Each wheel of a towed rake turns on a fixed 20 mm axle. This part holds its two bearings and carries the rim.

- Datum: the wheel's centre plane.
- The bearings are sealed ball bearings, 20 × 42 × 12 mm. Their outer faces lie 38 mm to each side of the datum, flush with this part's ends.
- The rim is two pressed steel halves, back to back at the datum, each of 1.9 mm sheet with a 48 mm hole. They are welded on.
- A bump puts 1,200 N on one wheel. Speed is up to 16 km/h.
- The bearings' outer rings must not creep.
- Mud and rain.
- 6,000 a year, two per rake.

Thick tube does most of the work here: 47.625 mm outside enters the rims' 48 mm holes with room to weld, and the 38.1 mm bore leaves a shoulder almost 2 mm high behind each bearing. The material is S235, which welds readily to the rims.

It is 76 mm long, with a 12 mm deep seat at each end, so the bearings' middles are 64 mm apart. The rim sits midway, and each bearing takes half of the 1,200 N bump.

The seats are 41.97 mm, a light press fit that keeps the outer rings from creeping. Welding would pull such a bore out of round. The ends are therefore only rough-bored at first, and the seats are finished once the rims are on. Edges are broken 0.5 mm to start the bearings.

The part in OpenSCAD (millimetres):

```openscad
// Hub.

$fn = 96;

EDGE_BREAK = 0.5;
HUB_D = 47.625;
HUB_BORE = 38.1;
HUB_L = 76;
BEARING_W = 12;
SEAT_D = 41.97;  // P7 seat of a 6004 bearing

module hub() {
    hub_r = HUB_D / 2;
    bore_r = HUB_BORE / 2;
    seat_r = SEAT_D / 2;
    end_z = HUB_L / 2;
    shoulder_z = end_z - BEARING_W;

    rotate_extrude()
        polygon([
            // outside, bottom to top
            [hub_r - EDGE_BREAK, -end_z],
            [hub_r, -end_z + EDGE_BREAK],
            [hub_r, end_z - EDGE_BREAK],
            [hub_r - EDGE_BREAK, end_z],
            // top bearing seat
            [seat_r + EDGE_BREAK, end_z],
            [seat_r, end_z - EDGE_BREAK],
            [seat_r, shoulder_z],
            // bore
            [bore_r, shoulder_z],
            [bore_r, -shoulder_z],
            // bottom bearing seat
            [seat_r, -shoulder_z],
            [seat_r, -end_z + EDGE_BREAK],
            [seat_r + EDGE_BREAK, -end_z]
        ]);
}

hub();
```
